Design the wheel that pulls the load chain in a 750 kg hand hoist. The chain is EN 818-7, 6 x 18 mm, links up to 20.2 mm wide.

Heights count from the chain's middle plane. Two bushes of 30 mm bore carry the sheave. Their flange faces stand at ±14 and the bushes end at ±20.5. A 17 mm drive shaft, 16.94 mm where it runs in the sheave, passes through the middle and turns independently. A gear of 16.5 mm width must be fixed on the lower end, between -38.7 and -22.2; its bore can be up to 30 mm. A thrust washer lies at -39 and the brake hub at +21.5.

Guide rollers come to 30 mm from the axis. A stripper nose, 7.2 mm wide, reaches in to 13.5 mm, and its broad part to 28.5 mm.

The chain pulls 7.4 kN, 11 kN at proof. Keep the torque low. Yearly number: 20,000.

Low torque means few pockets. With three, the standing links would come to 7.5 mm from the axis, inside the shaft's bore. Four is the least that works, at 7,360 N x 22.9 mm = 169 Nm.

Each pocket has a floor 33 x 20.4 mm, shaped so that a flat link bears with its shoulders, and a shallow relief for the weld. The ends flare at 49 degrees, because links swing out at 45. An 8 mm groove, 24.6 mm across at its bottom, takes the standing links and the stripper. The drum is 54 mm across and 27.6 mm wide, 0.2 mm clear of each bush flange.

Four 8 mm keyways drive the gear. At their 23 mm root the torsion is about 100 MPa.

I choose 16MnCr5, forged with its pockets, turned, milled, carburised 0.8 mm deep against link wear, and ground on the journals.

The model, in FreeCAD:

```python
"""Load sheave."""

import math

import FreeCAD as App
import Part
from FreeCAD import Vector

PLAY = 0.2  # of a pin in a punched hole, or between faces

SPAN = 32
Z_CHAIN = 59
SHEAVE_BUSH = (30, 34, 6.5, 42)  # bore, seat, length and flange, ISO 3547; the sheave's is shorter than the standard's
JOURNAL, BUSH_D = SHEAVE_BUSH[:2]
BUSH_FLANGE = (BUSH_D - JOURNAL) / 2
RUN = 0.06  # clearance of machined fits
WIRE = 6
PITCH = 18
POCKETS, POCKET_L, POCKET_W, POCKET_VEE, POCKET_CORNER, POCKET_BED = 4, 33, 20.4, 40, 6, 2.5  # on the floor; a link bears with its shoulders
POCKET_FLARE, WELD_RELIEF = 49, (3, 19, 0.7)  # a link swings out at 45 degrees, and the rest is draft
POCKET_FLOOR = (PITCH / math.tan(math.pi / 2 / POCKETS) - WIRE * math.tan(math.pi / 2 / POCKETS) - WIRE) / 2
DRUM_D, GROOVE_D, GROOVE_W = 54, 24.6, 8
DRUM_W = SPAN - 2 * (BUSH_FLANGE + PLAY)
POCKET_ANGLE = 45
SPLINE_D, SPLINE_ROOT, SPLINE_W = 28, 23, 8
Z_LOAD_GEAR = 20.3
LOAD_GEAR_W = 16.5
Z_SHEAVE_END = 20.2
SHAFT_D = 17
Z_HUB = 80.5
DRAFT = 7

SHEAVE_TOP, SHEAVE_END, SPLINE_TOP = Z_HUB - 1.5 * PLAY - Z_CHAIN, Z_SHEAVE_END - Z_CHAIN, Z_LOAD_GEAR + LOAD_GEAR_W - Z_CHAIN

ORIGIN, Z_AXIS = Vector(0, 0, 0), Vector(0, 0, 1)


def sheave_ends():
    """The outside from each end to the middle of the drum: spline and journal below, journal above."""
    spline, journal, drum, face = (SPLINE_D - PLAY) / 2, (JOURNAL - RUN) / 2, DRUM_D / 2, DRUM_W / 2
    below = [(spline - 0.5, SHEAVE_END), (spline, SHEAVE_END + 0.5), (spline, SPLINE_TOP), (journal - 0.4, SPLINE_TOP), (journal, SPLINE_TOP + 0.4),
             (journal, -face), (drum - 1, -face), (drum, 1 - face)]
    above = [(journal - 0.5, SHEAVE_TOP), (journal, SHEAVE_TOP - 0.5), (journal, face), (drum - 1, face), (drum, face - 1)]
    return below, above


SHEAVE_BORE = [(SHAFT_D / 2, SHEAVE_TOP), (SHAFT_D / 2, SHEAVE_END + 0.5), (SHAFT_D / 2 + 0.5, SHEAVE_END)]
SHEAVE_SIDES = [360 * k / POCKETS for k in range(POCKETS)]


def rounded_polygon(corners, radius):
    """A closed wire through the corners, each rounded to the radius."""
    arcs = []
    for before, corner, after in zip(corners[-1:] + corners[:-1], corners, corners[1:] + corners[:1]):
        back = (before - corner).normalize()
        ahead = (after - corner).normalize()
        half = back.getAngle(ahead) / 2
        tangent = radius / math.tan(half)
        middle = corner + (back + ahead).normalize() * (radius / math.sin(half) - radius)
        arcs.append(Part.Arc(corner + back * tangent, middle, corner + ahead * tangent))
    edges = []
    for arc, following in zip(arcs, arcs[1:] + arcs[:1]):
        edges += [arc.toShape(), Part.LineSegment(arc.EndPoint, following.StartPoint).toShape()]
    return Part.Wire(edges)


def rectangle(length, width, z):
    """A centred rectangle at height z."""
    x, y = length / 2, width / 2
    return Part.makePolygon([Vector(-x, -y, z), Vector(x, -y, z), Vector(x, y, z), Vector(-x, y, z), Vector(-x, -y, z)])


def pocket():
    """The room for a flat link, which lies along x on z = 0, and for its weld."""
    flare, draft, vee = (math.tan(math.radians(angle)) for angle in (POCKET_FLARE, DRAFT, POCKET_VEE))
    length, width, depth = WELD_RELIEF

    def section(height):
        end, side = POCKET_L / 2 + height * flare, POCKET_W / 2 + height * draft
        x = end - side * vee
        corners = [(x, -side), (end, 0), (x, side), (-x, side), (-end, 0), (-x, -side)]
        return rounded_polygon([Vector(px, py, height) for px, py in corners], POCKET_CORNER)

    top = DRUM_D / 4
    room = Part.makeLoft([section(0), section(top)], True)
    floor = min(room.Faces, key=lambda face: face.CenterOfMass.z)
    room = room.makeFillet(POCKET_BED, floor.Edges)
    relief = Part.makeLoft(
        [
            rectangle(length, width, -depth),
            rectangle(length + WIRE * flare, width + WIRE * draft, WIRE / 2 - depth),
        ],
        True,
    )
    return room.fuse(relief)


below, above = sheave_ends()
profile = [Vector(r, 0, z) for r, z in below + above[::-1] + SHEAVE_BORE]
sheave = Part.Face(Part.makePolygon(profile + profile[:1])).revolve(ORIGIN, Z_AXIS, 360)

# pockets, with the link's x along the rim and its y along the shaft
room = pocket().rotated(ORIGIN, Vector(1, 1, 1), 120).translated(Vector(POCKET_FLOOR, 0, 0))
for side in SHEAVE_SIDES:
    sheave = sheave.cut(room.rotated(ORIGIN, Z_AXIS, side + POCKET_ANGLE))

groove_base = Vector(0, 0, -GROOVE_W / 2)
groove = Part.makeCylinder(DRUM_D / 2 + 1, GROOVE_W, groove_base).cut(
    Part.makeCylinder(GROOVE_D / 2, GROOVE_W, groove_base)
)
sheave = sheave.cut(groove)

# spline slots, open at the end of the sheave and round at the other
root, half_slot = SPLINE_ROOT / 2, SPLINE_W / 2
slot_top, slot_bottom = SPLINE_TOP - 0.5, SHEAVE_END - 1
a = Vector(root, -half_slot, slot_bottom)
b = Vector(root, half_slot, slot_bottom)
c = Vector(root, half_slot, slot_top - half_slot)
d = Vector(root, -half_slot, slot_top - half_slot)
slot_outline = Part.Wire([
    Part.LineSegment(a, b).toShape(),
    Part.LineSegment(b, c).toShape(),
    Part.Arc(c, Vector(root, 0, slot_top), d).toShape(),
    Part.LineSegment(d, a).toShape(),
])
spline_slot = Part.Face(slot_outline).extrude(Vector(SPLINE_W, 0, 0))
for side in SHEAVE_SIDES:
    sheave = sheave.cut(spline_slot.rotated(ORIGIN, Z_AXIS, side))

result = sheave
Part.show(result)
```
